The truck steers by turning its whole drive unit ±90° in a slewing bearing. We need the toothed part between the motor above and the gearbox below.

Datum: top face of the bearing's inner ring, z = 0, on the steering axis.
- Inner ring: 160 mm bore, 35 mm thick. Twelve M10 screws on a 184 mm circle clamp your part and the ring to the gearbox.
- A fixed plate with a 232 mm bore reaches up to z = 21.
- Motor seat at z = 66: 110 mm pilot, four M8 on 180 mm, 200 mm flange. A 38 mm shaft passes down the middle.
- Pinion: 18 teeth, module 3, 20°, from z = 34 to 68, 162 mm off the axis. Ratio 5:1.
- The part must trip sensors ending at radius 131 mm, ±97°, then meet 16 mm stop heads at radius 130 mm, ±108°. All stand between z = 21 and 31.

Torque is 340 N m, 600 at peak. Indoors; 40 a year.

Ratio and centre distance settle the teeth: 90 of module 3, since (90 + 18) × 3 / 2 = 162 mm. At peak a tooth takes 600 / 0.135 = 4.4 kN. On a 30 mm face that is roughly 110 MPa at the root, modest for 42CrMo4.

The part is turned from a rolled ring, because its middle is open anyway, then drilled, tapped and hobbed. A 210 mm hub passes the plate's bore with 11 mm all round and carries the rim at z = 36, 5 mm above the stops. The hob can run out freely above and below the rim.

A 159.9 mm spigot, 5 mm deep, centres the gear in the bearing. The clamping screws' heads sink into counterbores 18 mm wide and 16 mm deep so that the motor's flange lies flat, and the M8 threads sit between them. An M10 thread under the rim, at radius 121 mm, takes a screw whose 16 mm head passes the sensors at 2 mm and then meets the stops.

The part in build123d (millimetres):

```python
"""Ring gear. z = 0 sits on the slewing bearing's inner ring; the traction motor stands on top."""

import math
from build123d import *

SIDES = (-1, 1)  # the two flanks of a tooth
UP = (0, 0, 1)
DOWN = (0, 0, -1)
AFT = (1, 0, 0)
FAR = (0, 1, 0)
ABOVE, BELOW = (Align.CENTER, Align.CENTER, Align.MIN), (Align.CENTER, Align.CENTER, Align.MAX)
PITCH = {3: 0.5, 4: 0.7, 5: 0.8, 6: 1, 8: 1.25, 10: 1.5, 12: 1.75, 16: 2}
CORE = {3: 2.5, 4: 3.3, 5: 4.2, 6: 5, 8: 6.8, 10: 8.5, 12: 10.2, 16: 14}
CLEAR = {3: 3.4, 4: 4.5, 5: 5.5, 6: 6.6, 8: 9, 10: 11, 12: 13.5, 16: 17.5}
SLEW = (160, 295, 35)
SLEW_PCD = (184, 270)
SLEW_BOLTS = 12
PILOT_PLAY = 0.1
MODULE = 3
RING_TEETH = 90
BACKLASH = 0.15
RING_HUB, RING_FACE, RING_BORE, RING_SINK, SPIGOT_H = (210, 36), 30, 110, 16, 5
STRIKER_R = 121
MOTOR_PCD = 180


def at(x, y, z, way=UP, x_dir=None):
    """A place whose own z points along way."""
    return Location(Plane((x, y, z), x_dir=x_dir or (FAR if abs(way[0]) == 1 else AFT), z_dir=way))


def drilled(d, depth):
    Cylinder(d / 2, depth, align=BELOW, mode=Mode.SUBTRACT)


def tapped(m, depth):
    """A blind thread, drilled three pitches deeper."""
    drilled(m, depth)
    drilled(CORE[m], depth + 3 * PITCH[m])


def rod(d, z0, z1, mode=Mode.ADD):
    with Locations((0, 0, min(z0, z1))):
        Cylinder(d / 2, abs(z1 - z0), align=ABOVE, mode=mode)


def gear_outline(teeth):
    """Involute teeth, 20 degrees, with one tooth on +x."""
    pitch_r = MODULE * teeth / 2
    base_r, tip_r, root_r = pitch_r * math.cos(math.radians(20)), pitch_r + MODULE, pitch_r - 1.25 * MODULE
    involute = lambda r: math.tan(math.acos(base_r / r)) - math.acos(base_r / r)
    half = lambda r: (math.pi * MODULE / 2 - BACKLASH) / (2 * pitch_r) + involute(pitch_r) - involute(max(r, base_r))
    point = lambda r, a: (r * math.cos(a), r * math.sin(a))
    low = max(base_r, root_r)
    with BuildSketch() as tooth:
        with BuildLine():
            for s in SIDES:
                ThreePointArc(*[point(r, s * half(r)) for r in (low, low + 0.4 * (tip_r - low), tip_r)])
            ThreePointArc(*[point(tip_r, s * half(tip_r)) for s in (-1, 0, 1)])
            Polyline(point(low, half(low)), point(root_r - 1, half(low)), point(root_r - 1, -half(low)), point(low, -half(low)))
        make_face()
    with BuildSketch() as outline:
        Circle(root_r)
        with PolarLocations(0, teeth):
            add(tooth.sketch)
    return outline.sketch


top = RING_HUB[1] + RING_FACE
with BuildPart() as gear:
    rod(SLEW[0] - PILOT_PLAY, -SPIGOT_H, 0)
    chamfer(gear.edges().group_by(Axis.Z)[0], 1)
    rod(RING_HUB[0], 0, RING_HUB[1])
    rod(MODULE * (RING_TEETH - 3), RING_HUB[1], top)
    rod(RING_BORE, RING_HUB[1], top, Mode.SUBTRACT)
    rod(RING_BORE + 6, -SPIGOT_H, RING_HUB[1], Mode.SUBTRACT)
    with Locations((0, 0, top)):
        Cone(RING_BORE / 2, RING_BORE / 2 + 1, 1, align=BELOW, mode=Mode.SUBTRACT)
        with PolarLocations(SLEW_PCD[0] / 2, SLEW_BOLTS):
            drilled(CLEAR[10], top)
            drilled(18, RING_SINK)
        with PolarLocations(MOTOR_PCD / 2, 4, 45):
            drilled(8, 16)
            drilled(CORE[8], top)
    with Locations(at(STRIKER_R, 0, RING_HUB[1], DOWN)):
        tapped(10, 19)
    with BuildSketch(Plane.XY.offset(RING_HUB[1])):
        add(gear_outline(RING_TEETH))
        Circle(MODULE * (RING_TEETH - 3) / 2, mode=Mode.SUBTRACT)
    extrude(amount=RING_FACE)

result = gear.part
```
